A spinning laser scanner must stand on the flat top of a mower's hood and see all round. Measured up from that 2 mm sheet, a satellite antenna rises 44 mm; its dome is 48 mm across and centred 88 mm behind the scanner's axis. The scanner is 85 mm across, weighs 0.5 kg, has four M4 threads 9 mm deep on a 56 mm circle in its foot, and its window begins 26 mm above that foot. The sheet has four 5.5 mm holes on a 102 mm circle and a 22 mm cable hole in the middle. Both joints must keep out driving rain, and the cable must stay covered. Keep within 62 mm of the axis. The run is 50 a year.

The antenna sets the height. The window must begin above 44 mm, so the base has to be taller than 18 mm; 23 mm leaves 5 mm to spare.

Everything is round, so I turn it from 6061-T6 bar. A 116 mm flange, 6 mm thick, takes the four M5 screws on the 102 mm circle, with sealing washers under their heads. Above it an 88 mm neck matches the scanner and leaves room for the screw heads beside it.

From below a 76 mm well, 17 mm deep, leaves a 6 mm top. The M4 screws go up through that top from inside, so their heads are out of the rain, and the cable passes a 22 mm hole into the hood without showing.

Each joint is sealed by an O-ring of 2 mm cord in a 1.5 mm step, round a 110 mm foot below and a 76 mm land above. The lands bear directly on the sheet and the scanner, so tightening squeezes the cord by about a quarter.

CAD program (OpenSCAD, mm):

```openscad
// Lidar base.

$fn = 192;

CLEAR_M4 = 4.5;  // clearance holes
CLEAR_M5 = 5.5;
LIDAR_BASE_D = 116;
LIDAR_NECK_D = 88;
LIDAR_BASE_H = 23;
LIDAR_FLANGE_T = 6;
LIDAR_WELL_D = 76;
LIDAR_PCD = 56;
LIDAR_BASE_PCD = 102;
LIDAR_CABLE_HOLE = 22;
LIDAR_RINGS = [110, 76];  // O-rings under the base and under the lidar
RING_STEP = 1.5;
eps = 0.01;

module circle_of(pcd, count, start = 0) {
    for (k = [0 : count - 1])
        rotate(start + 360 * k / count)
            translate([pcd / 2, 0, 0])
                children();
}

module hole(d) {
    translate([0, 0, -eps])
        cylinder(d = d, h = LIDAR_BASE_H + 2 * eps);
}

LIDAR_BASE_FOOT = [
    [LIDAR_RINGS[0] / 2, 0],
    [LIDAR_RINGS[0] / 2, RING_STEP],
    [LIDAR_BASE_D / 2, RING_STEP]
];
LIDAR_BASE_OUTSIDE = [
    [LIDAR_BASE_D / 2, LIDAR_FLANGE_T - 0.5],
    [LIDAR_BASE_D / 2 - 0.5, LIDAR_FLANGE_T],
    [LIDAR_NECK_D / 2, LIDAR_FLANGE_T],
    [LIDAR_NECK_D / 2, LIDAR_BASE_H - RING_STEP],
    [LIDAR_RINGS[1] / 2, LIDAR_BASE_H - RING_STEP],
    [LIDAR_RINGS[1] / 2, LIDAR_BASE_H]
];

difference() {
    rotate_extrude()
        polygon(concat([[0, 0]], LIDAR_BASE_FOOT, LIDAR_BASE_OUTSIDE, [[0, LIDAR_BASE_H]]));

    hole(LIDAR_CABLE_HOLE);
    translate([0, 0, -eps])
        cylinder(d = LIDAR_WELL_D, h = LIDAR_BASE_H - LIDAR_FLANGE_T + eps);

    circle_of(LIDAR_BASE_PCD, 4, 45)
        hole(CLEAR_M5);
    circle_of(LIDAR_PCD, 4, 45)
        hole(CLEAR_M4);
}
```
